Two fans sit side by side behind the plastic front of the pump's cooler. Each needs a guard that keeps out fingertips and stray M3 nuts and washers and leaves at least 70% of the air opening free. One design must serve both fans: 2,000 a year.

Dimensions are from the fan's axis, seen from the front. The air opening is 115 mm across. The fan's round frame, 119 mm outside, stops 0.5 mm behind the front's inner face, and the guard is held in that gap. Two plastic bosses pass through it at (-52.4, -52.4) and (52.4, 52.4) mm; with their root fillets they are 7.9 mm across.

The fans are 120 mm apart, so each guard has 60 mm to either side. Above and below there are 63 mm. At the left fan's upper left, a 45° wall limits it to 69.5 mm from the axis.

It works in room air at 10 to 45 °C, and users brush dust off it.

A guard held in a 0.5 mm gap has to be flat sheet of that thickness. I punch it from stainless 304 on a turret press and electropolish it, so that it stands brushing without a coating that could wear.

The cells are hexagons 4.5 mm across on a 5.2 mm pitch, which leaves (4.5 / 5.2)² = 75% of the mesh open. Corner to corner a cell measures 5.2 mm, so an M3 nut, 5.5 mm across its flats, can't pass even on edge. The webs are 0.7 mm, wider than the sheet is thick, which punching needs.

The outline is 119.5 x 124 mm, so neighbouring grilles stay 0.5 mm apart. A 25 mm corner cut clears the sloping wall. The opposite corner is cut too, so the grille also fits when turned by half a turn.

Two 8 mm holes drop over the bosses and locate it. The fan's frame then traps the mesh just outside the opening, so the grille needs no screws of its own.

The part in CadQuery (millimetres):

```python
"""Grille."""

from math import cos, hypot, radians

import cadquery as cq

SHEET = 0.5  # the grille's thickness
OPENING_D = 115
LUG = 52.4
MESH_PITCH, MESH_WEB = 5.2, 0.7
GRILLE_W, GRILLE_H, GRILLE_CUT, GRILLE_HOLE = 119.5, 124, 25, 8

LUGS = [(-LUG, -LUG), (LUG, LUG)]


def honeycomb(radius, half_width):
    """The middles of the cells within a circle, column by column."""
    n, step = int(radius / MESH_PITCH) + 1, MESH_PITCH * cos(radians(30))
    columns = range(-int(half_width / step), int(half_width / step) + 1)
    return [(i * step, y) for i in columns for j in range(-n, n + 1) if hypot(i * step, y := (j + i % 2 / 2) * MESH_PITCH) <= radius]


GRILLE_CELLS = honeycomb(OPENING_D / 2 + 1.5, (GRILLE_W - MESH_PITCH) / 2)


def grille_outline():
    x, y = GRILLE_W / 2, GRILLE_H / 2
    return [
        (-x, -y),
        (x - GRILLE_CUT, -y),
        (x, -y + GRILLE_CUT),
        (x, y),
        (-x + GRILLE_CUT, y),
        (-x, y - GRILLE_CUT),
    ]


grille = (
    cq.Workplane("XY")
    .polyline(grille_outline())
    .close()
    .pushPoints(LUGS)
    .circle(GRILLE_HOLE / 2)
    .pushPoints(GRILLE_CELLS)
    .polygon(6, (MESH_PITCH - MESH_WEB) / cos(radians(30)))
    .extrude(SHEET, clean=False)
)

result = grille
```
